- Closes the underside of a piezo stage, where wires at up to 120 V run, and keeps dust out of fine cuts.
- Seat in the base: a recess 2 mm deep, 146.4 mm across flats and 163 mm across its cut corners. Only a rim supports the cover, about 5 mm wide along the flats and 2 mm at the cut corners.
- Threads, from the stage's centre, seen from above: M2 at (70, -34) and (70, 20), repeated every 90°, for ISO 2009 countersunk screws.
- Inside, a moving frame hangs 0.5 mm above the seat plane and may come 0.35 mm lower.
- Outside, the stage stands on a flat table, which nothing on the cover may touch.
- A 66 mm square light path through the middle stays free.
- It must be earthed through its screws, and comes off for service.
- Yearly need: 200.

This is a flat plate with a window, so I laser-cut it from 5052 sheet, countersink and anodise it. No tooling is needed for 200 a year.

At 1.5 mm thick it lies 0.5 mm above the table, and its flat inner face takes nothing from the gap under the moving frame. The outline is 146 mm across flats, which leaves 0.2 mm of play all round. The window is 68 mm square, 1 mm back from the light path on each side, so play never brings its edge into view.

Eight 2.4 mm holes have 90° countersinks of 4.4 mm. These are 1 mm deep and leave 0.5 mm of straight hole, and the 3.8 mm heads sit flush. The countersinks stay free of anodising, because the oxide would insulate the cover from its earthed screws.

The model, in FreeCAD:

```python
"""Bottom cover."""

import FreeCAD as App
import Part
from FreeCAD import Vector

SIDES = [App.Rotation(Vector(0, 0, 1), 90 * n) for n in range(4)]
CLEAR = {2: 2.4, 3: 3.4, 6: 6.6}
APERTURE, APERTURE_R = 66, 4.5
SHEET = 1.5
COUNTERSINK = 4.4
BOTTOM_HALF = 73
BOTTOM_CORNER = 31
BOTTOM_R = 5
BOTTOM_WINDOW = APERTURE + 2
BOTTOM_SCREWS = [(70, -34), (70, 20)]


def around(points, sides=SIDES):
    """Places on the right side, repeated on the others."""
    return [side.multVec(Vector(x, y, 0)) for side in sides for x, y in points]


def round_corners(plate, radius):
    """Fillet the upright edges of a plate."""
    upright = [e for e in plate.Edges if e.BoundBox.ZLength > SHEET / 2]
    return plate.makeFillet(radius, upright)


def octagon(half, corner, radius):
    flat = half - corner
    points = [
        Vector(half, -flat, 0),
        Vector(half, flat, 0),
        Vector(flat, half, 0),
        Vector(-flat, half, 0),
        Vector(-half, flat, 0),
        Vector(-half, -flat, 0),
        Vector(-flat, -half, 0),
        Vector(flat, -half, 0),
    ]
    outline = Part.Face(Part.makePolygon(points + points[:1]))
    return round_corners(outline.extrude(Vector(0, 0, SHEET)), radius)


cover = octagon(BOTTOM_HALF, BOTTOM_CORNER, BOTTOM_R)

window = Part.makeBox(
    BOTTOM_WINDOW, BOTTOM_WINDOW, SHEET,
    Vector(-BOTTOM_WINDOW / 2, -BOTTOM_WINDOW / 2, 0),
)
cover = cover.cut(round_corners(window, APERTURE_R))

# Screw holes, countersunk at 90 degrees from below
hole_r, sink_r = CLEAR[2] / 2, COUNTERSINK / 2
screw = Part.makeCylinder(hole_r, SHEET).fuse(
    Part.makeCone(sink_r, hole_r, sink_r - hole_r)
)
cover = cover.cut([screw.translated(at) for at in around(BOTTOM_SCREWS)])

result = cover.removeSplitter()
Part.show(result)
```
